- Closes the low front end of a wedge-shaped steel box on which a robot arm stands.
- Datum: the level plate under the box, and the front plane of the box.
- Two upright side plates, 15 mm thick, have inner faces 320 mm apart. They start at the front plane and run 375 mm back.
- A sloping plate lies on top. Its underside is 169.8 mm high at the front plane and rises backward at 15 degrees.
- The robot's waist drive can twist the box by 3,000 N m.
- Painted assembly, indoors, some cutting dust.
- 60 a year.

Two side plates alone would rack under a sideways push from the swinging arm, which bends them across their 15 mm; end plates brace them. The waist's torque comes down through the side plates, as no seam joins this piece to the sloping plate. They take it as a pair of forces, 3 × 10⁶ / 335 = 9,000 N each, or 9,000 / (375 × 15) = 1.6 MPa. Even a sideways push of 10,000 N would put only 10,000 / (2 × 320 × 15) = 1 MPa of shear into the two end plates. Strength therefore does not set the thickness. I use the side plates' own 15 mm S235, so that all are laser cut from one sheet.

The piece is a plain rectangle, 320 x 169.8 mm, set between the sides with its face in the front plane. Its height is taken at that plane, where the slope is lowest. The outer top edge just meets the sloping plate, and the gap opens to 15 × tan 15° = 4 mm at the back. The top edge can thus stay square from the laser, with no bevel to machine. Seams join it to the sides and the plate below.

CAD program (OpenSCAD, mm):

```openscad
// Wedge front, drawn lying flat: x runs across the box from its middle, y up from the level plate, z forward from the inner face to the front plane.

$fn = 96;

LEAN = 15;
FOOT = [0, -622, 830];
BEAM = 200;
DECK = 20;
DECK_Z = BEAM + DECK;
PLATE = 25;
WEB = 15;
DRUM_HEIGHT = 244;
COLLAR_HEIGHT = 43;
FACING = 2;  // taken off the top of the sloping plate after welding
WEDGE_TOP = PLATE - FACING;
WEDGE_Z = DECK_Z + 3 * PLATE + DRUM_HEIGHT + COLLAR_HEIGHT;
WEDGE_FRONT = -825;
WEDGE_WIDTH = 350;

function wedge_height(y) =
    FOOT[2] - WEDGE_TOP / cos(LEAN) + (y - FOOT[1]) * tan(LEAN) - WEDGE_Z;

thickness = WEB;

translate([WEB - WEDGE_WIDTH / 2, 0, 0])
    cube([WEDGE_WIDTH - 2 * WEB, wedge_height(WEDGE_FRONT), thickness]);
```
